A driverless truck carries its navigation scanner, lamps and switches on a post, with all leads inside. Heights are from the post's foot, on its axis unless given.

- Top at 647 mm, carrying 5 kg.
- Room at the foot: 136 wide, 56 forward, 52 back.
- Left: two boxes with 39.5 mm necks at 265 and 333, each with one M5 screw 23 above and 17 back, and one 23 below and 17 forward.
- Right: M20 socket at 374.
- Both sides: M16 antenna at 434, M20 lamp at 540, sensor lead with an M8 plug at 598 between M5 screws 28 apart.
- Front: screen lead at 205; M12 camera plug, up to 20 mm across, at 522 between M5 screws 48 apart; lamp lead at 606.
- A hand must reach the plugs inside from the back, behind a removable lid.
- 300 a year, indoors.

Leads inside and fittings on all four sides ask for a closed box with flat walls. No stock section measures 130 x 100, so I press two channels from 5 mm S235 sheet, 100 wide and 65 deep, and weld them together down the middle of front and back, clear of all threads. The seams are ground flush, and the holes are cut afterwards. The box is 130 x 100 x 5 with corners of radius 10, and 647 mm long. It leaves 3 mm at each side of its opening, 6 in front and 2 behind.

Five kilos on top hardly load it. The wall is 5 so that fittings can be tapped straight into it: an M5 screw gets six turns and an M20 x 1.5 fitting three. No nuts have to be held inside.

The back has three hand holes of 90 mm, 125 apart. They leave 20 mm of wall at each side and 35 between them, so the box stays stiff, where one long slot would open it. Eight M4 threads round them hold the lid. The boxes' necks get 40 mm holes. Lead holes are 12, 22 and 24, so plugs pass through. Nine M6 holes are spare.

The model, in build123d:

```python
"""Tower column."""

from build123d import *

SIDES = (1, -1)
UP = (0, 0, 1)
RIGHT = (1, 0, 0)
REAR = (0, 1, 0)
FRONT = (0, -1, 0)
TOWER_BUSH = (12, 8)
PLUG_BUSH = (22, 16)
TOWER_W = 130
TOWER_D = 100
TOWER_T = 5
TOWER_R = 10
TOWER_TOP = 1737
SEAT_Z = 1060
SEAT_T = 20
TOWER_FOOT_T = 10
HATCH_Z = 1530
HATCH = (108, 392)
HAND_HOLE_D = 90
HAND_HOLE_PITCH = 125
HAND_HOLES = [(0, HATCH_Z + k * HAND_HOLE_PITCH) for k in (-1, 0, 1)]
HATCH_SCREWS = [(s * (HATCH[0] / 2 - 6), HATCH_Z + k * HAND_HOLE_PITCH) for s in SIDES for k in (-1.5, -0.5, 0.5, 1.5)]
TOWER_Z = SEAT_Z + SEAT_T + TOWER_FOOT_T
SPOT_RISE = 41
ANGLE_SCREW = (14, 28)
OVERHEAD_Z, GREEN_Z, ANTENNA_Z, SERVICE_Z, SWITCH_BOX_Z, BLANK_Z = 1716, 1630, 1524, 1464, 1423, (1225, 1345, 1410)
INLET_Z = 1355  # the socket for a hand charger stands under the master switch, behind the screen
BOX_HOLE = 40
BOX_SCREWS = [(-23, -17), (23, 17)]
TOP_BLANK_X, TOP_BLANK_Z = 42, (1662, 1726)  # screws round the tower's head
FITTING_D, ANTENNA_D = 20, 16  # M20 and M16 x 1.5 in the tower's walls
CAMERA_Z = 1612
YOKE_SCREW_X = 24
PANEL_Z = 1295
FRONT_BLANKS = [(s * TOP_BLANK_X, TOP_BLANK_Z[1]) for s in SIDES]
LOW = (Align.CENTER, Align.CENTER, Align.MIN)


def at(point, axis=UP, x=None):
    """The place whose z runs along axis."""
    return Plane(origin=point, x_dir=x or (REAR if abs(axis[0]) > 0.9 else RIGHT), z_dir=axis).location


def bosses(points, axis, d, length, mode=Mode.ADD):
    with Locations(*[at(p, axis) for p in points]):
        Cylinder(d / 2, length, align=LOW, mode=mode)


def holes(points, axis, d, depth):
    bosses(points, axis, d, depth, Mode.SUBTRACT)


def wall(side, heights, d, y=0):
    holes([(side * TOWER_W / 2, y, z - TOWER_Z) for z in heights], (-side, 0, 0), d, TOWER_T)

with BuildPart() as column:
    with BuildSketch():
        RectangleRounded(TOWER_W, TOWER_D, TOWER_R)
        RectangleRounded(TOWER_W - 2 * TOWER_T, TOWER_D - 2 * TOWER_T, TOWER_R - TOWER_T, mode=Mode.SUBTRACT)
    extrude(amount=TOWER_TOP - TOWER_Z)
    for s in SIDES:
        wall(s, (GREEN_Z,), FITTING_D)
        wall(s, (ANTENNA_Z,), ANTENNA_D)
        wall(s, TOP_BLANK_Z, 6)
        wall(s, (OVERHEAD_Z - ANGLE_SCREW[1],), TOWER_BUSH[0])
        for y in (-ANGLE_SCREW[0], ANGLE_SCREW[0]):
            wall(s, (OVERHEAD_Z - ANGLE_SCREW[1],), 5, y)
    wall(1, BLANK_Z, 6)
    wall(1, (SERVICE_Z,), FITTING_D)
    wall(-1, (SWITCH_BOX_Z, INLET_Z), BOX_HOLE)
    for rise, y in BOX_SCREWS:
        wall(-1, (SWITCH_BOX_Z + rise, INLET_Z + rise), 5, y)
    for points, d in (([(0, PANEL_Z)], 24), ([(0, CAMERA_Z)], PLUG_BUSH[0]), ([(0, TOWER_TOP - SPOT_RISE)], TOWER_BUSH[0]), ([(s * YOKE_SCREW_X, CAMERA_Z) for s in SIDES], 5), (FRONT_BLANKS, 6)):
        holes([(x, -TOWER_D / 2, z - TOWER_Z) for x, z in points], REAR, d, TOWER_T)
    for points, d in ((HAND_HOLES, HAND_HOLE_D), (HATCH_SCREWS, 4)):
        holes([(x, TOWER_D / 2, z - TOWER_Z) for x, z in points], FRONT, d, TOWER_T)

result = column.part
```
